Grass, fingers and falls all reach the front of a beginner's camera drone. A clear cover must protect the lens without changing its focus or view.

Measured along the lens axis from the cover's seat, in mm:

- Seat: a round recess 7.4 across and 1.1 deep, with a 5.4 opening in its floor. The cover is glued in.
- Lens: its front, 5.2 across, lies 0.1 behind the seat.
- Surrounding bezel: its front stands 1.5 ahead of the seat, and the cover must stay behind it.
- 0 to 40 °C, with knocks in the post.

A flat disc would do optically, but a dome leaves more air in front of the lens. The risk is that a dome acts as a weak lens. Its two radii are therefore matched: 16.6 mm outside and 16.23 mm inside, a difference of 1 mm × (1 − 1/1.585), at which a 1 mm wall of this index has no power.

Polycarbonate is clear and takes knocks. Moulding between polished halves gives both faces directly, and the gate sits on the rim, outside the view.

The rim is 7.3 mm across, which leaves 0.1 mm for glue. The hollow back is 5.8 mm wide, wider than the lens, and its middle stands 0.4 mm clear of it. The dome's top is 1.3 mm above the seat, 0.2 mm behind the bezel's front.

CAD program (OpenSCAD, mm):

```openscad
// Lens cover. A dome of even wall. Its hollow back cancels the power of its front.

$fn = 96;

GLUE_GAP = 0.1;
LENS_D = 7.4;

// the lens cover
DOME_R = 16.6;
DOME_T = 1;
DOME_TOP = 1.3;
DOME_RIM = 2.9;
PC_INDEX = 1.585;

r = (LENS_D - GLUE_GAP) / 2;
inner_r = DOME_R - DOME_T * (1 - 1 / PC_INDEX);
steps = 24;

function on_dome(radius, top, x) = [x, top - radius + sqrt(radius * radius - x * x)];

front = [for (i = [0:steps]) on_dome(DOME_R, DOME_TOP, r * (steps - i) / steps)];
back = [for (i = [0:steps]) on_dome(inner_r, DOME_TOP - DOME_T, DOME_RIM * i / steps)];

module lens() {
    rotate_extrude()
        polygon(concat(
            back,
            [[DOME_RIM + 0.1, 0], [r - 0.2, 0], [r, 0.2]],
            front
        ));
}

lens();
```
